Please design the magnetic core for the interference filters of a three-phase solar inverter. Every inverter has four such filters, so we need 200,000 cores a year.

Each filter passes four lines, and each line makes five turns round its own straight side of the core, 16 mm along it. The working currents, 35 A a phase on the grid side, sum to zero in the core. What remains is noise from switching at 16 and 32 kHz, against which each line should have about 0.3 mH.

The core lies in a closed plastic case of two halves, which carries the wire. The case's hollow is a square ring: 50 mm outside with 12 mm corners, 34 mm inside with 4 mm corners, and 22 mm high. Its long edges are rounded to 3 mm, and its walls lean 0.6°, narrowing from the joint at mid-height to each floor. The air around it reaches about 60 °C.

With the working currents cancelling, the core needs no air gap and can use a ferrite of high permeability, 10,000. It is pressed from MnZn powder along its height, fired and left bare.

A square frame gives each of the four lines a straight leg. It measures 48.6 ± 1 mm outside and 35.1 ± 0.7 mm inside, which leaves 26.7 mm straight beside the window for a 16 mm winding.

The legs are 6.75 mm wide and 21.3 ± 0.5 mm high. Taking the area in height keeps the window open for the four windings. With rounded edges the section is 135 mm² and the mean path 154 mm, so five turns give 4π × 10⁻⁷ × 10,000 × 25 × 0.000135 / 0.154 = 0.28 mH, about the 0.3 mH asked for.

The 2.8 mm edge radii suit the hollow; sharp edges would jam in its rounded corners. A flat step 0.2 mm wide lies between rounding and side. Without it the rounding would run out smoothly into the sides, for which the punches would need knife edges that soon break. The largest core has a play of 0.2 mm a side at the case's joint, about half that near the floors, and 0.1 mm above and below.

Fired cores vary by about 2%, which is 1 mm on the outside, and an epoxy coat would add some 0.3 mm a side. A coated core with a middle size of 49.6 mm could thus be 0.6 mm a side too large for the hollow, and the halves would press on brittle ferrite. So the core has no epoxy, since the case insulates it, and 49.6 mm is its upper limit. The smallest core has a gap of 1.2 mm a side round its outside, but its window, then 34.4 mm, leaves a play of only 0.2 mm a side round the hollow's inner wall. A core of middle size can shift by 0.55 mm a side, and the smallest by 0.6 mm up and down, so dabs of soft silicone adhesive hold the core in its case without straining it.

CAD program (build123d, mm):

```python
"""Filter core."""

from build123d import *

FILTER_W, FILTER_LEG, FILTER_H, FILTER_EDGE, FILTER_CORNER = 52, 10, 24, 4, 3  # over the core's case, whose round edges stretch the enamel by 27%
FILTER_WALL = 1
FILTER_PLAY = 0.2  # round the largest core
SPREAD_W, SPREAD_WINDOW, SPREAD_H = 1, 0.7, 0.5  # of the fired sizes, either way
EDGE_STEP = 0.2  # flat between rounding and side, so that the punches need no knife edges
CUT = Mode.SUBTRACT


def filter_frame(inset):
    """A square frame with a leg for each of four lines, at its middle size. The corner radii stay those of the largest core, which must clear the case's corners."""
    outside, window = FILTER_W - 2 * inset - SPREAD_W, FILTER_W - 2 * (FILTER_LEG - inset) + SPREAD_WINDOW
    with BuildSketch(mode=Mode.PRIVATE) as frame:
        RectangleRounded(outside, outside, FILTER_LEG + FILTER_CORNER - inset)
        RectangleRounded(window, window, FILTER_CORNER + inset, mode=CUT)
    return frame.sketch


frame, inner = filter_frame(FILTER_WALL + FILTER_PLAY), filter_frame(FILTER_WALL + FILTER_PLAY + EDGE_STEP)
half, edge = (FILTER_H - FILTER_PLAY - SPREAD_H) / 2 - FILTER_WALL, FILTER_EDGE - FILTER_WALL - EDGE_STEP
with BuildPart() as core:
    extrude(inner, amount=half, both=True)
    fillet(core.edges().filter_by(Plane.XY), edge)
    extrude(frame, amount=half - edge, both=True)  # the sides, up to the steps

result = core.part
```
